Behind a wet blasting cabinet hangs a 10 kg electrical box. Its upper lugs are held elsewhere; this part takes the two lower ones, and should bear the full weight, 100 N, on its own. The box's back lies in an upright plane square to the cabinet's rear wall. Measure y out from that wall and z up from a line 800 above the floor.

The lugs take M6 at y 115 and 255, z 214. A small water valve goes on the same side with M4 at y 18 and 52, z 30. Cable mounts, 25 square, are bonded on at (68, 100), (230, 125) and (318, 175). The wall offers two M8 bolts, 45 from the plane toward the cabinet's middle, at z 130 and 310. Water drips here, and people reach past the lower outer corner to service a pump. We need 200 a year.

One upright plane for the box and one wall for the bolts make an angle, so a single fold is enough. I laser-cut it from 3 mm stainless 304, which takes dripping water without a coating, and fold a 75 mm foot toward the wall bolts.

The long leg reaches 340 out, just past the outermost cable mount, and is 360 high, so both M8 bolts sit well inside the foot. With 100 N at 185 mm the moment is 18.5 N·m; over 180 mm between the bolts that is a pull of about 103 N, little for an M8. The upright leg takes it edgewise, where it is stiffest.

The lower outer corner is cut off by 150 × 150 and the outer corners are rounded to 12, because arms pass there. Holes are plain clearance, 6.6, 4.5 and 9, all cut with the outline. The laser leaves sharp edges where arms pass, so all edges are deburred and broken by about 0.5; then only the bend and passivating follow.

CAD program (FreeCAD, mm):

```python
"""Box bracket."""

import math

import FreeCAD as App
import Part
from FreeCAD import Vector

PX = Vector(1, 0, 0)
PY = Vector(0, 1, 0)
PZ = Vector(0, 0, 1)
DEPTH = 860
WASH_SOLENOID_AT = (895, 830)  # (y, z) of the water valve; like BOX_Y and BOX_Z, from the cabinet's front and the floor
SMALL_VALVE_HOLES = 34
BOX_Y = 1045
BOX_Z = 1280
BOX_BOLTS = (140, 532)
BRACKET_Z, BRACKET_H, BRACKET_L, BRACKET_FOOT, BRACKET_T = 800, 360, 340, 75, 3  # takes its lower lugs, the wash solenoid and the cables' ties
BRACKET_CORNER, BRACKET_R, BRACKET_BOLT_AT, BRACKET_BOLT_Z = 150, 12, 45, (130, 310)
CLEAR = {4: 4.5, 5: 5.5, 6: 6.6, 8: 9, 10: 11}


def grid(across, along):
    """Four holes on a rectangle."""
    return [(x * across / 2, y * along / 2) for x in (-1, 1) for y in (-1, 1)]


WASH_SOLENOID_SEATS = [(WASH_SOLENOID_AT[0] + side * SMALL_VALVE_HOLES / 2, WASH_SOLENOID_AT[1]) for side in (-1, 1)]


def sheet_fold(length, thick):
    """The section of a flange folded from a sheet: the sheet's face lies on x = 0, the flange's on y = 0."""
    bend = 2 * thick
    inner = bend - thick * math.sqrt(0.5)
    outer = bend - bend * math.sqrt(0.5)
    flange = Part.makePolygon([Vector(bend, 0, 0), Vector(length, 0, 0), Vector(length, thick, 0), Vector(bend, thick, 0)])
    edges = flange.Edges + [
        Part.Arc(Vector(bend, thick, 0), Vector(inner, inner, 0), Vector(thick, bend, 0)).toShape(),
        Part.LineSegment(Vector(thick, bend, 0), Vector(0, bend, 0)).toShape(),
        Part.Arc(Vector(0, bend, 0), Vector(outer, outer, 0), Vector(bend, 0, 0)).toShape(),
    ]
    return Part.Face(Part.Wire(edges))


def bracket_leg(start):
    """The bracket's long leg, from start out from the back wall."""
    points = [(start, 0), (BRACKET_L - BRACKET_CORNER, 0), (BRACKET_L, BRACKET_CORNER), (BRACKET_L, BRACKET_H), (start, BRACKET_H), (start, 0)]
    outline = Part.Face(Part.makePolygon([Vector(0, y, z) for y, z in points]))
    leg = outline.extrude(PX * BRACKET_T)
    corners = [e for e in leg.Edges if abs(e.Length - BRACKET_T) < 1e-6 and e.CenterOfMass.y > BRACKET_L / 2]
    leg = leg.makeFillet(BRACKET_R, corners)
    holes = [(BOX_Y - DEPTH + x, BOX_Z - BRACKET_Z + y, CLEAR[6] / 2) for x, y in grid(*BOX_BOLTS) if y < 0]
    holes += [(y - DEPTH, z - BRACKET_Z, CLEAR[4] / 2) for y, z in WASH_SOLENOID_SEATS]
    return leg.cut([Part.makeCylinder(r, BRACKET_T + 2, Vector(-1, y, z), PX) for y, z, r in holes])


fold = sheet_fold(BRACKET_FOOT, BRACKET_T).extrude(PZ * BRACKET_H)
bracket = bracket_leg(2 * BRACKET_T).fuse(fold).removeSplitter()
bolts = [Part.makeCylinder(CLEAR[8] / 2, BRACKET_T + 2, Vector(BRACKET_BOLT_AT, -1, z), PY) for z in BRACKET_BOLT_Z]

result = bracket.cut(bolts)
Part.show(result)
```
